- Joins a guide robot's fixed wheel axle to the swing arm above it, and carries the wheel's brake. 3,000 a year.
- Datum: the axle's centre, on the brake's mounting face.
- Axle: 16 mm round with two upright flats 14 apart. Its M16 × 1.5 thread runs from 28 to 43 inboard; nut and washer take 11.
- Brake: 88 across, with three M4 threads on a 56 circle, one straight up.
- Arm: a level face 34 above the axle, 25 wide, its middle 15 inboard. It has M8 threads 14.5 ahead and behind, and 5 mm reamed holes 25 ahead and behind.
- Tyre's middle: 47 outboard. Worst load there is 350 N upward; motor torque peaks at 15 N m.
- The wheel's toe must repeat after a change of drive.
- The drive is lifted in through a chassis opening 74 long, fore and aft.

The block has to turn the axle's torque into the arm without slip, and come off from below. I mill it from 6061-T6 flat bar, 62 × 54 × 30 mm. The 30 mm thickness lets the nut pull up on thread that starts 28 mm in.

A 14.04 × 16.04 mm seat grips the flats. At 15 N m their edges press with about 50 MPa, well below the alloy's yield of about 275.

Two M8 screws pass upward beside the axle, with 3 mm of metal between hole and seat. The tyre's 350 N acts 62 mm from the arm's middle and makes 22 N m. Over half the arm's width that is 1.7 kN, small against the preload of two M8 screws. Dowels pressed in 50 mm apart set the toe, so the screws only clamp. Three clearance holes take the brake's screws from the inboard side.

The part in build123d (millimetres):

```python
"""Axle block."""

from functools import cache
from math import cos, radians, sin, tan
from build123d import *

DRAFT = 1
CLEAR = {3: 3.4, 4: 4.5, 5: 5.5, 6: 6.6, 8: 9}  # clearance holes, ISO 273 medium
AXLE_D = 16
AXLE_FLATS = 14
BRAKE_PCD = 56
BLOCK_W, BLOCK_T, BLOCK_UNDER, BLOCK_TOP = 62, 30, 20, 34  # the last two from the axle
BLOCK_SCREW_Y = 14.5
DOWEL_Y = 25
DOWEL = (5, 16)
SIDES = (1, -1)


def toward(point, way):
    """A plane at the point whose z runs the given way."""
    return Plane(origin=point, z_dir=way, x_dir=(0, 1, 0) if abs(way[0]) > 0.99 else Vector(1, 0, 0) - Vector(way).normalized() * Vector(way).normalized().X)


def polar(r, azimuth):
    return r * sin(radians(azimuth)), -r * cos(radians(azimuth))


def turned(profile, blended=(), radius=1.5):
    """A solid about z from (radius, z) corners, some of them blended."""
    with BuildPart() as solid:
        with BuildSketch(Plane.XZ) as section:
            Polygon(*profile, align=None)
            if blended:
                fillet([section.vertices().sort_by_distance((*corner, 0))[0] for corner in blended], radius)
        revolve(axis=Axis.Z)
    return solid.part


def peg(plane, d, length, start=0, draft=DRAFT):
    """A round that widens by its draft along the plane's z."""
    at = plane.offset(start)
    return Solid.make_cone(d / 2, d / 2 + length * tan(radians(draft)), length, at) if draft else Solid.make_cylinder(d / 2, length, at)


def holes(plane, spots, d, depth=60):
    """Round holes square to a plane, reaching the depth to each side of it."""
    return [peg(plane.shift_origin(plane.from_local_coords(spot)), d, 2 * depth, -depth, 0) for spot in spots]


def reamed(plane, d, depth):
    """A blind seat for a pin, drilled 1 deeper."""
    r, core = d / 2, round(d - 0.2, 1) / 2
    return plane * turned([(0, 0), (r, 0), (r, -depth), (core, -depth), (core, -depth - 1), (0, -depth - 1 - 0.6 * core)])


def mirrored(*spots):
    return [(s * x, y) for x, y in spots for s in SIDES]


BRAKE_SCREWS = [polar(BRAKE_PCD / 2, 60 + 120 * k) for k in range(3)]
AXLE_SEAT, AXLE_SEAT_ROUND, LEAD_IN = (AXLE_FLATS + 0.04, AXLE_D + 0.04), 4, 0.4
DOWEL_SEAT = DOWEL[0] - 0.02
DOWEL_DEPTH = DOWEL[1] / 2 + 1


def lead_in(plane, d):
    """The chamfer at the mouth of a hole that runs against the plane's z."""
    return plane * turned([(0, 0), (d / 2 + LEAD_IN, 0), (d / 2, -LEAD_IN), (0, -LEAD_IN)])


@cache
def make_axle_block():
    """About the axle, y up and z outboard; the origin lies in the middle of the thickness, 15 inboard of the brake's mounting face. It holds the axle by its flats and carries the brake; two dowels set the wheel's toe. With its two screws out, the whole drive drops through the chassis."""
    with BuildPart() as holder:
        with BuildSketch():
            with Locations((0, BLOCK_TOP)):
                Rectangle(BLOCK_W, BLOCK_TOP + BLOCK_UNDER, align=(Align.CENTER, Align.MAX))
            RectangleRounded(*AXLE_SEAT, AXLE_SEAT_ROUND, mode=Mode.SUBTRACT)
        extrude(amount=BLOCK_T / 2, both=True)
        add(holes(Plane.XY, BRAKE_SCREWS, CLEAR[4]) + holes(Plane.XZ, mirrored((BLOCK_SCREW_Y, 0)), CLEAR[8]), mode=Mode.SUBTRACT)
        for s in SIDES:
            mouth = toward((s * DOWEL_Y, BLOCK_TOP, 0), (0, 1, 0))
            add([reamed(mouth, DOWEL_SEAT, DOWEL_DEPTH), lead_in(mouth, DOWEL_SEAT)], mode=Mode.SUBTRACT)
    return holder.part


result = make_axle_block()
```
